A test machine of about 1,000 kg stands on four corner tubes. This part joins each tube to the concrete floor.

- Datum: the centre of the tube, which is 100 × 100 mm and is welded on top.
- Two M16 floor anchors with 30 mm washers stand 118 mm outside that centre, at 15 mm to one side and 265 mm to the other.
- At two corners the anchors lie mirrored; one part should serve all four.
- Load: 2.5 kN at rest, up to 4.5 kN in use, and 0.5 kN sideways. The floor may be uneven.
- Room: up to 160 mm outward from the tube's centre.
- Dry indoor room. 40 a year.

The tube and the anchors fix the plan, so this is a plain rectangle of S235, cut by laser with its holes and painted with the frame.

I centre the 355 mm length on the anchor pair. That makes the plate symmetrical, and the same piece fits mirrored corners. It leaves 37.5 mm from each anchor to the end and 2.5 mm beside the tube's outer face. The 220 mm width gives 30 mm outside the anchors and 22 mm behind the tube for a weld.

If an uneven floor bears only under the anchor line, 4.5 kN acts 68 mm from the tube's face, which is 306 N m. Counting only 100 mm of width, 20 mm of steel sees 46 MPa. The holes are 20 mm for M16, since anchors drilled in concrete wander.

The model, in OpenSCAD:

```openscad
// Sole plate.
//
// The origin is the middle of its underside, and -y points outward. The tube's centre stands at y = 38 and, depending on the corner, at x = -125 or 125.

$fn = 96;

SOLE_L = 355;
SOLE_W = 220;
SOLE_T = 20;
SOLE_R = 5;
ANCHORS = [[-140, -80], [140, -80]];
ANCHOR_D = 20;
eps = 0.01;

// A rectangle with rounded corners, centred on the origin.
module outline(length, width, radius) {
    offset(r = radius)
        square([length - 2 * radius, width - 2 * radius], center = true);
}

// Drills through a plate that stands on z = 0.
module holes(points, diameter, depth) {
    for (p = points)
        translate([p[0], p[1], -eps])
            cylinder(d = diameter, h = depth + 2 * eps);
}

difference() {
    linear_extrude(SOLE_T)
        outline(SOLE_L, SOLE_W, SOLE_R);
    holes(ANCHORS, ANCHOR_D, SOLE_T);
}
```
